A sheet bracket with pneumatic valves must hang below a moving carriage plate, and this part joins the two. The bracket offers an upright wing, 112 mm wide and 165 mm high, whose top is 80 mm under the plate. One of its side edges is a bend toward the front, with an outer radius of 8 mm. From the wing's back face, the plate has M8 threads 48 and 108 mm to the rear, in two rows 110 mm apart, one in line with the wing's plain side edge and the other 2 mm inside the bent one. Bracket, valves and hoses weigh 8 kg, centred 200 mm in front of the wing. The part is fixed to the wing's back. It is needed 20 times a year, in a dusty hall.

One fold gives both faces: a foot under the plate and a leg down behind the wing. Laser-cut and bent from 4 mm S235, it needs no weld of its own.

The foot is 150 mm wide, which leaves 20 mm beside the centres of the four 9 mm holes. The leg must be narrower than the wing, so it tapers from 150 to 100 mm between 20 and 70 mm below the plate. That leaves 5 mm of wing on the plain side and 7 mm on the bent side for a fillet weld. On the bent side the wing has curved away by 1 mm at 3 mm from the leg, and the weld fills that gap. The leg ends 145 mm down and overlaps the wing by 65 mm.

The load bends the leg with 8 × 9.81 × 0.2 = 15.7 Nm. Where it is 100 mm wide, that is 15,700/267 = 59 MPa, low enough for a carriage that starts and stops all day.

The part in build123d (millimetres):

```python
"""Valve hanger.

y is up from the plate's underside, and x forward from the middle of the wing's 4 mm sheet, whose back face is at x = -2."""

from collections import namedtuple
from build123d import *

X, Y, Z = Vector(1, 0, 0), Vector(0, 1, 0), Vector(0, 0, 1)
BOTH = (-1, 1)
CUT = Mode.SUBTRACT
CLEAR = {3: 3.4, 4: 4.5, 5: 5.5, 6: 6.6, 8: 9, 10: 11, 12: 13.5, 16: 17.5, 20: 22, 24: 25}
VALVE_T = 4
VALVE_DROP = 245
VALVE_WINGS = (110, 175)
VALVE_FOOT = (150, 130)
Cut = namedtuple("Cut", "kind points way d depth more")
CUTS = []  # notes of the folds, which don't change the shape; way runs along the bend


def plane_at(at, way):
    way = Vector(way).normalized()
    across = X if abs(way.X) < 0.9 else Y
    return Plane(origin=at, x_dir=across - way * across.dot(way), z_dir=way)


def spot(at, way):
    return plane_at(at, way).location


def corners(w, h, z=0):
    return [(i * w / 2, k * h / 2, z) for i in BOTH for k in BOTH]


def rods(points, way, d, length, mode=Mode.ADD):
    with Locations(*[spot(p, way) for p in points]):
        Cylinder(d / 2, length, align=(Align.CENTER, Align.CENTER, Align.MIN), mode=mode)


def outline(points, radius=0, holes=(), slots=(), plane=Plane.XY):
    """A sketch: a polygon with rounded corners, less holes (x, y, d) and slots (x, y, w, h, r)."""
    turn = sum(a[0] * b[1] - a[1] * b[0] for a, b in zip(points, points[1:] + points[:1]))
    with BuildSketch(plane) as sketch:
        Polygon(*(points if turn > 0 else points[::-1]), align=None)
        if radius:
            fillet(sketch.vertices(), radius)
        for x, y, d in holes:
            with Locations((x, y)):
                Circle(d / 2, mode=CUT)
        for x, y, w, h, r in slots:
            with Locations((x, y)):
                RectangleRounded(w, h, r, mode=CUT)
    return sketch.sketch


def folded(path, t, radius, length):
    """Bent sheet: the middle line of its section in x and y, drawn out along z."""
    with BuildSketch() as sketch:
        with BuildLine():
            FilletPolyline(*path, radius=radius + t / 2)
        trace(line_width=t)
    extrude(sketch.sketch, length, dir=Z)
    CUTS.append(Cut("fold", [Vector(p) for p in path], Z, t, length, dict(radius=radius)))


VALVE_SCREWS = [(x - VALVE_WINGS[0] / 2, y - 80) for x, y, _ in corners(110, 60)]  # across from 2 mm inside the wing's bent edge, and forward from the middle of its sheet

(w, foot), t = VALVE_FOOT, VALVE_T
with BuildPart() as part:
    folded([(-foot, -t / 2), (-t, -t / 2), (-t, -VALVE_DROP + 100)], t, t, w)
    for edge, way in ((0, 1), (w, -1)):
        extrude(outline([(-20, edge), (-70, edge + way * 25), (-VALVE_DROP, edge + way * 25), (-VALVE_DROP, edge)], plane=Plane.YZ), -2 * t, mode=CUT)
    rods([(v, 0, (w + VALVE_WINGS[0]) / 2 + u) for u, v in VALVE_SCREWS], -Y, CLEAR[8], t, CUT)

result = part.part
```
